- The ceiling picture of a turning night-light projector: bright stars and dots on a warm, glowing ground.
- It lies on the flat rim of a clear drum, 75.0 mm outside and 71.8 inside. A snap lid, 76.5 mm in the bore, closes over it and leaves 0.3 mm above the rim.
- Light comes from LEDs 3.5 mm long, near the axis, 48 mm below.
- Parents swap it by hand, so it must survive handling and lie flat with no fixing of its own.
- One a lamp, 50,000 a year.

The lid clamps the edge, so a plain disc is enough. It is die-cut from translucent amber PET, 0.3 mm thick, which fills the gap under the lid. PET of that thickness lies flat and takes handling.

- At 75.0 across it matches the drum's rim and drops into the lid with about 0.75 a side.
- The ground is tinted and the picture is punched out, so stars are white, yellow or blue as the LEDs are, with no printing to register.
- Six stars, one in the middle and five at radius 24, are about 14 across. The 3.5 mm source blurs an edge by a quarter of that, so much smaller stars would lose their points.
- Ten 5 mm dots fill the spaces; at that size they show as soft spots. At least 4 mm of film stays between holes, and the outer dots keep 3 mm clear of the drum's wall.
- Star points are rounded to 0.8, so a tear has no sharp corner to start from.

The part in build123d (millimetres):

```python
"""Top film."""

from math import cos, radians, sin, tan
from build123d import *

DRAFT = 1
SLOPE = tan(radians(DRAFT))
DRUM_R = 36.6
DRUM_H = 52
DRUM_RIM = DRUM_R + DRUM_H * SLOPE
FILM_T = 0.3
STAR_R = 8.5
STAR_WAIST = 4.2
STAR_POINT = 0.8
DOT_D = 5
TOP_STARS = (24, 5)
TOP_DOTS = (14, 30)


def polar(r, angle, centre=(0, 0)):
    return centre[0] + r * cos(radians(angle)), centre[1] + r * sin(radians(angle))


def star_points():
    return [polar((STAR_R, STAR_WAIST)[k % 2], 90 + 36 * k) for k in range(10)]


def star():
    with BuildSketch() as outline:
        Polygon(*star_points(), align=None)
        fillet(outline.vertices(), STAR_POINT)
    return outline.sketch


def top_pattern():
    """The places of the top film's stars and of its dots."""
    r, count = TOP_STARS
    return [(0, 0), *[polar(r, 360 * k / count) for k in range(count)]], [polar(d, 360 * (k + 0.5) / count) for k in range(count) for d in TOP_DOTS]


shape, (stars, dots) = star(), top_pattern()
with BuildPart() as film:
    with BuildSketch():
        Circle(DRUM_RIM)
        with Locations(*stars):
            add(shape, mode=Mode.SUBTRACT)
        with Locations(*dots):
            Circle(DOT_D / 2, mode=Mode.SUBTRACT)
    extrude(amount=FILM_T)

result = film.part
```
